- Part of the holding brake on a robot's motor shaft. When power fails, a spring lifts a pin into this part's path and the pin stops it.
- Shaft: 19.96 mm. The part is clamped between two friction linings, 20.2 mm inside and 28 mm outside, and slips on them at 2 N m. That slip stops the motor; this part itself stops at once.
- Pin: its head is 9 mm across, centred 38 mm from the axis, and 2 mm high. It rises 2.5 mm, from just below this part to cover 1.9 mm above its lower face. While the pin is down, a 2.5 mm stem on its head stands up past this part.
- Fixed bosses stand outside a radius of 37 mm at the same height.
- The shaft may turn 120° at most before it is caught.
- Speed when caught: up to 3,030 rpm, either way.
- 4,500 a year; dry, inside a closed joint.

Only this part's own energy goes into the blow, since the motor is stopped by slip. So it should be light and springy: a flat star, 1 mm thick, laser-cut from hardened spring steel strip. Cutting after hardening keeps it flat for the linings.

Three arms catch the pin within 120°. They reach 35.8 mm from the axis. That overlaps the pin's head, whose near edge is at 33.5 mm, by 2.3 mm, and stays 1.2 mm clear of the bosses and 0.9 mm clear of the pin's stem, whose near edge is at 36.75 mm.

Each arm tapers, from 13 mm wide if carried to the axis to 2.5 mm at its tip. The taper takes weight off where it moves fastest and spreads the bending along the arm. Blends of 10 mm join the arms to the 28 mm hub. At full speed I estimate 0.1 J in the star and 1,170 MPa in the arm, against 1,400 for the strip; this is to be tested. The 20.2 mm bore lets the star slip round the shaft.

The part in build123d (millimetres):

```python
"""Large brake star. Origin on the shaft's axis, in the star's lower face; z points the way the pin rises."""

import math
from functools import cache
from build123d import *

WRIST_STEP = 94.65
PITCH = {2: 0.4, 3: 0.5, 4: 0.7, 6: 1, 8: 1.25}  # ISO 261 coarse threads
SLIP = 0.04
RECESS = 6
RING_LIP = 1.6
RING_LEDGE = 0.8
LAND = 1  # between the front bearing and its seal
PIN_HEAD_D = 9
STAR_Z, STAR_T, STAR_ARMS, STAR_REACH, STAR_TIP_W, SHIM_T = 5.4, 1, 3, 2.3, 2.5, 1  # reach: how far an arm overlaps the pin's head
LINING_T = 0.5
BOARD_POST = 10
PLATE_POST = 15
BOARD_T = 1.6
DISC_Z, DISC_T = 5, 0.5  # code disc above the board
MAGNET_T = 2
MAGNET_GAP = 0.4
HEAD_T = 2.5


class Large:
    """Sizes of the whole joint at base, shoulder and elbow. Its heights count from the middle of its T-shaped housing, not from the star."""

    name = "Large"
    r, out, port = 58, 65.35, 70.5  # barrel and port radius; output seam and port seam from the origin
    rim, gap = 2.5, 4  # bright rim of the output flange; spanner gap under the flat ring
    bend = 58.85  # barrel and port flow together as two pipe bends of this radius
    mouth_z, slant = 38, 22  # the slanted rim under the cap
    cap_top, cap_dome, cap_edge, cap_r = 66.5, 700, 11, 57.8
    cap_tip, cap_taper, cap_lean = 6, 3, 2  # the crown falls toward the deep side and the wall leans away from it
    panels, notch = [], 12  # the screws' pockets run out through the cap's edge
    spigot_r, hub_r, head_sink_d = 56, 45, 8  # output flange, and its counterbores for the spline screws
    screw, screw_r, screw_places, screw_l = 4, 50.5, 12, 16  # coupling: the two places in line with the barrel stay empty
    screw_af, screw_head, washer_d, washer_t = 7, 2.8, 8, 0.8
    keyhole_d, twist, outlet_d, outlet_r = 8.8, 9, 4, 31  # the grease channel's outlet lies inside the O-ring
    port_room_r, port_room_x, boss_r = 55.3, 20, 3.5
    # strain wave set, size 25
    gear_r, gear_z, brim_t, race_h, race_r = 55, -22, 3.3, 18.7, 44
    spline_r, spline_z, spline_h, teeth_r = 42.5, -56, 10, 31.5
    gear_screws, gear_screw_r, gear_screw_l = 12, 51, 30
    spline_screws, spline_screw_r, spline_screw_l, web_t = 16, 38.5, 30, 11
    brim_ring, spline_ring = (92, 1.5), (68, 1)  # O-rings, bore and cord, inside both screw circles
    # frameless motor 85 x 13
    stator_r, stack_z, stack_h, winding_h, stator_bore_r, stator_rim, rotor_bore_r = 42.5, -6, 13, 5.5, 31.5, 2.2, 25.5
    # shaft, bearings 6805, lip seals and cable tube
    bore_d, nose_d, cam_d, track_d, journal_d, shoulder_d, brake_d, tube_d = 13, 20, 22, 24, 25, 28, 20, 12
    bearing, bearing_d, bearing_w, inner_ring_d, land_d = "6805", 37, 7, 28.8, 30
    seal_d, nose_seal_d, seal_w = 32, 26, 4
    preload, preload_newtons = (36.6, 31, 0.4, 1.7), 50  # wave washers: outside, inside, sheet, fitted height; force of each
    # The star slips at 2 N m (1.5 to 2.6 over the tolerances): the loaded shoulder asks 1.05 at most, and the gear bears 2.8 for a moment.
    clutch, clutch_newtons, clutch_washers = (28, 20.3, 0.3, 1.2), 70, 3  # each is pressed in by 1 mm
    shim_d, flat = 28, 1
    clip_t, clip_groove_d, clip_lug, clip_back = 1.2, 19, 4, 2.6  # DIN 471
    # inside of the housing
    boss_z, web_z, floor_z, wall_r = -29.5, -17.5, -15, 53.4
    ribs = [way * (52.5 + 15 * k) for way in (1, -1) for k in (0, 1, 2, 3, 4, 5, 8)]
    carrier_z, carrier_t, carrier_r, carrier_x, carrier_y, carrier_lip = 17, 5, 53, 47, 45.5, 1.5
    carrier_screws, carrier_screw_r, tie_y = (30, 150, 210, 330), 49.5, 19
    posts, post_r, cap_posts, cap_post = (50, 130, 230, 310), 48, (50, 310), 10
    pin_angle, pin_r, arm_w, arm_blend = 150, 38, 13, 10  # the star's arms taper from this width on the axis
    sinks = (0, 180)
    board_r, board_x, board_y, board_hole_r = 52.5, 45.5, 41.5, 14.5
    disc_r, disc_lines, reader_angle = 25, 1024, 180
    magnet_r, magnet_bore_r, head_angle = 19.5, 10, 240
    relief = (10, 9, 13, 4.8, 3)  # strain relief: hole, across its flats, head, head's height, bundle
    sight_d, key_angle = 14, 255  # sight hole over the encoders; where a key reaches the hubs
    # The two power sockets have one row and two, so that their leads can't be swapped round the fuse.
    sockets = {"port power": ("Nano4 row", 38, 13, 180), "tube power": ("Nano4", 38, -12.5, 180), "port bus": ("PH2", 37, 23, 90), "tube bus": ("GH2", 37, -23, 90),
               "motor": ("MR30", 38, 0, 90), "encoder": ("SH4", -40, -23, 60)}
    # wiring: how far the wires pass the board's flat, where the link wires do, and free lengths
    lead_gap, fork_y, motor_wire, motor_lead, encoder_lead, tie_lead, port_leads, tube_leads = 4, 10, "AWG16 PTFE", (25, 44), 35, 23, (44, 28), (53, 60)
    # The gear is rated for its life at 2000 rpm, and may average 108 N m. Lifting the level arm with its payload asks 106 N m and 11 A,
    # which leads, plug and bridge bear without end; holding it asks 1.05 N m of the motor at most. At 11 A the gap pads take 7 of the board's 9 W:
    # with 60 C in the joint the switches reach 94 C, the bus plugs and the cans 82 C, and the thermistor beside the switches reads 78 C.
    rated, peak, motor_torque, phase_amps, fuse_amps = 67, 150, 1.4, 11, 8


class Small:
    """The three wrist joints; the names mean what they do in Large."""

    name = "Small"
    r, out = 37.5, 48.4
    port = WRIST_STEP - out
    rim, gap = 2, 4.5
    bend = 39.5
    mouth_z, slant = 26.5, 20
    cap_top, cap_dome, cap_edge, cap_r = 56.5, 400, 8, 37.7
    cap_tip, cap_taper, cap_lean = 0, 1.5, 0
    panels, notch = [(140, 14, 43), (180, 9, 50)], 0  # raised panels on the cap's deep side: angle, width, top
    spigot_r, hub_r, head_sink_d = 35.7, 27, 6.5
    screw, screw_r, screw_places, screw_l = 3, 31, 10, 14
    screw_af, screw_head, washer_d, washer_t = 5.5, 2, 6, 0.5
    keyhole_d, twist, outlet_d, outlet_r = 7, 12, 3, 16
    port_room_r, port_room_x, boss_r = 33.8, 20, 3.2
    # strain wave set, size 14
    gear_r, gear_z, brim_t, race_h, race_r = 35, -17.5, 2.4, 14.1, 26.5
    spline_r, spline_z, spline_h, teeth_r = 25, -41, 6, 18
    gear_screws, gear_screw_r, gear_screw_l = 8, 32, 25
    spline_screws, spline_screw_r, spline_screw_l, web_t = 8, 22, 20, 10
    brim_ring, spline_ring = (57, 1), (36.8, 0.8)
    # frameless motor 50 x 14
    stator_r, stack_z, stack_h, winding_h, stator_bore_r, stator_rim, rotor_bore_r = 25, -9.5, 14, 4, 17.5, 1.6, 13
    # shaft, bearings 6803, lip seals and cable tube
    bore_d, nose_d, cam_d, track_d, journal_d, shoulder_d, brake_d, tube_d = 11.2, 14, 14.5, 16, 17, 19.4, 15, 10
    bearing, bearing_d, bearing_w, inner_ring_d, land_d = "6803", 26, 5, 19.9, 21
    seal_d, nose_seal_d, seal_w = 24, 20, 3
    preload, preload_newtons = (25.6, 21.4, 0.3, 1.4), 40
    clutch, clutch_newtons, clutch_washers = (22, 15.2, 0.25, 1), 45, 1
    shim_d, flat = 21, 0.6
    clip_t, clip_groove_d, clip_lug, clip_back = 1, 14.3, 3.6, 2.2
    # inside of the housing
    boss_z, web_z, floor_z, wall_r = -25, -14.5, -11.5, 34
    ribs = [90, 180, 270]
    carrier_z, carrier_t, carrier_r, carrier_x, carrier_y, carrier_lip = 11, 4.5, 33.6, 28, 32, 1.2
    carrier_screws, carrier_screw_r, tie_y = (45, 135, 225, 315), 30.5, 15.5
    posts, post_r, cap_posts, cap_post = (60, 180, 300), 30, (60, 180, 300), 6
    pin_angle, pin_r, arm_w, arm_blend = 225, 20.5, 7, 5
    sinks = ()
    board_r, board_x, board_y, board_hole_r = 33.8, 29.5, 33, 12
    disc_r, disc_lines, reader_angle = 15, 580, 115
    magnet_r, magnet_bore_r, head_angle = 14.5, 6.5, 280
    relief = (8, 7.3, 11, 3.6, 2)
    sight_d, key_angle = 10, 195
    sockets = {"port power": ("Nano4", 21.5, 11.2, 180), "tube power": ("Nano2", 24.5, -11.5, 0), "port bus": ("PH2", 20.5, 18.8, 0), "tube bus": ("GH2", 17.2, -12.5, 90),
               "motor": ("VH3", 21.5, 0, 90), "encoder": ("SH4", 0, -29, 0)}
    lead_gap, fork_y, motor_wire, motor_lead, encoder_lead, tie_lead, port_leads, tube_leads = 2.9, 7, "AWG22 silicone", (23, 39), 18, 23, (32, 26), (38, 36)
    # The gear may average 11 N m, which is 5 kg at 85 from the tool face; the payload falls as it lies further out.
    rated, peak, motor_torque, phase_amps, fuse_amps = 7.8, 28, 0.42, 2.2, 2


for j in (Large, Small):  # heights that follow from the sizes above
    j.end_z = -j.out + j.rim + j.gap
    j.well_z = j.rim - j.washer_t  # the coupling screws' washers lie sunk in the flange, so a spanner has the whole gap
    j.slide_h = j.washer_t + j.gap - RING_LIP - RING_LEDGE
    j.race_z = j.gear_z - j.brim_t - j.race_h
    j.seat_z = j.spline_z + j.out  # the circular spline's seat, from the output seam
    j.cam_z, j.cam_top = j.spline_z + 1, j.spline_z + j.spline_h + 3
    j.front_z = j.boss_z + j.seal_w + LAND
    j.deck_z = j.carrier_z + j.carrier_t
    j.rear_z = j.deck_z - j.carrier_lip - j.preload[3] - j.bearing_w
    j.clutch_z = j.deck_z + STAR_Z - LINING_T - SHIM_T
    j.clip_z = j.deck_z + STAR_Z + STAR_T + LINING_T + 2 * SHIM_T + j.clutch[3] + (j.clutch_washers - 1) * j.clutch[2]
    j.board_z = j.deck_z + BOARD_POST
    j.board_top = j.board_z + BOARD_T
    j.disc_z = j.board_top + DISC_Z
    j.shaft_top = j.disc_z + DISC_T
    j.plate_z = j.board_top + PLATE_POST
    j.magnet_z = j.plate_z - HEAD_T - MAGNET_GAP - MAGNET_T
    j.tube_z = j.spline_z - j.web_t + 1
    j.bush_z = -j.out - RECESS
    j.tube_l = j.magnet_z + MAGNET_T - j.tube_z
    j.ground_d = j.tube_d - SLIP  # the cable tube is ground under the steady bush's bore, so that it runs free, warm too
    j.screw_angles = [360 * k / j.screw_places for k in range(j.screw_places) if k % (j.screw_places // 2)]
    j.gear_angles, j.spline_angles = ([360 * (k + 0.5) / count for k in range(count)] for count in (j.gear_screws, j.spline_screws))
    j.shank_l = j.screw_l - j.washer_t  # below the captive washer
    j.thread_l = j.shank_l - RECESS - j.well_z + 1.5 * PITCH[j.screw] + 0.1


def brake_star(j):
    tip = j.pin_r - PIN_HEAD_D / 2 + STAR_REACH
    with BuildPart() as star:
        with BuildSketch() as outline:
            Circle(j.shim_d / 2)
            with PolarLocations(0, STAR_ARMS):
                Polygon((0, -j.arm_w / 2), (tip, -STAR_TIP_W / 2), (tip, STAR_TIP_W / 2), (0, j.arm_w / 2), align=None)
            fillet([v for v in outline.vertices() if math.hypot(v.X, v.Y) < tip], j.arm_blend)
            Circle(j.brake_d / 2 + 0.1, mode=Mode.SUBTRACT)
        extrude(amount=STAR_T)
    return star.part


@cache
def make_large_brake_star():
    return brake_star(Large)


result = make_large_brake_star()
```
